Four wheels carry a carriage on two rails, and all four must bear. Their seats are welded, so each can end up to 2 mm high or low. Please design the packing piece that goes between a seat and its wheel mount; the nominal gap is 2 mm, and the fitter needs anything from 0 to 4 mm.

The mount's foot is 70 × 50 mm with 4 mm corner radii. Two M10 screws pass down through it, 46 mm apart on the long centre line, into the seat. The mount is lifted off while its height is being set. The carriage hangs from the mounts: the rail pushes each wheel, and with it the mount, up with about 2.04 kN, 80 mm out from the middle of the foot, measured across its 50 mm width. Cement dust and splashed water reach the joint. The nominal set is four to a machine, 80 a year.

The nominal piece is 2 mm thick. Leaving it out gives 0 and stacking two gives 4 mm, so one cutting program covers both ends of the range; thinner sheet cut to the same outline fills the steps.

It covers the mount's whole foot, 70 × 50 mm with 4 mm corners. The screws then clamp through solid steel and the mount cannot rock. The wheel's 2.04 kN pulls the mount up and so takes 0.6 MPa off the joint. It acts 80 mm out from the foot's middle and so also tips the mount with 163 N m, which takes another 5.6 MPa off the outer edge, about 6.2 MPa in all, and adds 5.6 MPa at the inner edge. To keep the outer edge from lifting, each screw must clamp with at least 10.3 kN; a fully tightened M10 of class 8.8 gives about 25 kN. The two together press with some 15 MPa, which leaves 9 MPa at the outer edge, and the 20 MPa at the inner edge is still little for steel.

The two 11 mm holes are closed, not open slots. The mount is off when the height is changed, so nothing has to slide in sideways, and a closed shim cannot creep out if a screw loosens.

Laser-cut galvanised sheet suits it: flat, even in thickness and protected against damp without paint, which would add to the height.

The part in CadQuery (millimetres):

```python
"""Mount shim."""

import cadquery as cq

ENDS = (-1, 1)  # front, rear
CLEAR = {4: 4.5, 5: 5.5, 6: 6.6, 8: 9, 10: 11, 12: 13.5, 16: 17.5}
MOUNT = dict(x=715, t=50, w=70, h=78, r=4)  # x: its outer face
MOUNT_SCREWS = dict(d=10, apart=46, bore=18, deep=11, relief=13)  # relief: in the tube under each, for its tip when the shim is thin
PACKING = 2  # nominal, under each wheel mount: chosen from 0 to 4 at fitting
MOUNT_XS = [end * MOUNT_SCREWS["apart"] / 2 for end in ENDS]
l = MOUNT["w"]
w = MOUNT["t"]
t = PACKING
holes = [(x, 0) for x in MOUNT_XS]
corner = MOUNT["r"]

result = (
    cq.Workplane("XY")
    .rect(l, w)
    .extrude(t)
    .edges("|Z")
    .fillet(corner)
    .faces(">Z")
    .workplane(origin=(0, 0, t))
    .pushPoints(holes)
    .hole(CLEAR[MOUNT_SCREWS["d"]])
)
```
